Between the single leg of an operator console and the console's thin floor sheet sits a part that passes a student's push, 300 N at 870 mm above it, from one to the other; 60 are needed a year. Taking the middle of the floor sheet as datum, the sheet is 2 mm thick with edges folded down that leave 238 x 222 mm between them, a door pivot's nut of Ø7 hangs through it 100 mm to the right and 100 mm to the front, and the leg is an 80 mm square tube centred 58 mm to the left and 48 mm to the front. Floor anchors inside the leg, with washers reaching 30 mm from its axis, are tightened from above.

The push arrives as 300 x 0.87 = 261 N m along the edge of the leg. In the 2 mm sheet alone this would far exceed yield, since bending strength goes with thickness squared. A 10 mm plate is 25 times as strong. Over the 80 mm of the leg's edge the stress is 261,000 / (80 x 10² / 6) = 196 MPa, which S235, with its yield at 235 MPa, carries with a sixth to spare.

The plate is 200 x 216 mm with R6 corners, laser-cut. It fills the space between the folded edges with 3 mm to spare at front, rear and left. On the right it stops short, 12.5 mm clear of the pivot nut.

That puts the leg off its centre, with at least 18 mm of plate beyond the tube on every side for the weld.

A Ø66 hole on the leg's axis passes a socket to both anchors and clears their washers by 3 mm.

The part in CadQuery (millimetres):

```python
"""Leg plate. The origin is the middle of its underside, 16 mm to the left of the floor sheet's middle; x runs to the right, y to the rear."""

import cadquery as cq

CONSOLE = (236, 220, 765)
CONSOLE_LEG_AT = (-58, -48)
LEG_PLATE = (200, 216, 10)
LEG_MOUTH = 66

LEG_PLATE_AT = ((LEG_PLATE[0] - CONSOLE[0]) / 2 + 2, 0)

result = (
    cq.Workplane("XY")
    .box(*LEG_PLATE, centered=(True, True, False))
    .edges("|Z")
    .fillet(6)
    .faces(">Z")
    .workplane(origin=(0, 0, 0))
    .moveTo(CONSOLE_LEG_AT[0] - LEG_PLATE_AT[0], CONSOLE_LEG_AT[1] - LEG_PLATE_AT[1])
    .hole(LEG_MOUTH)
)
```
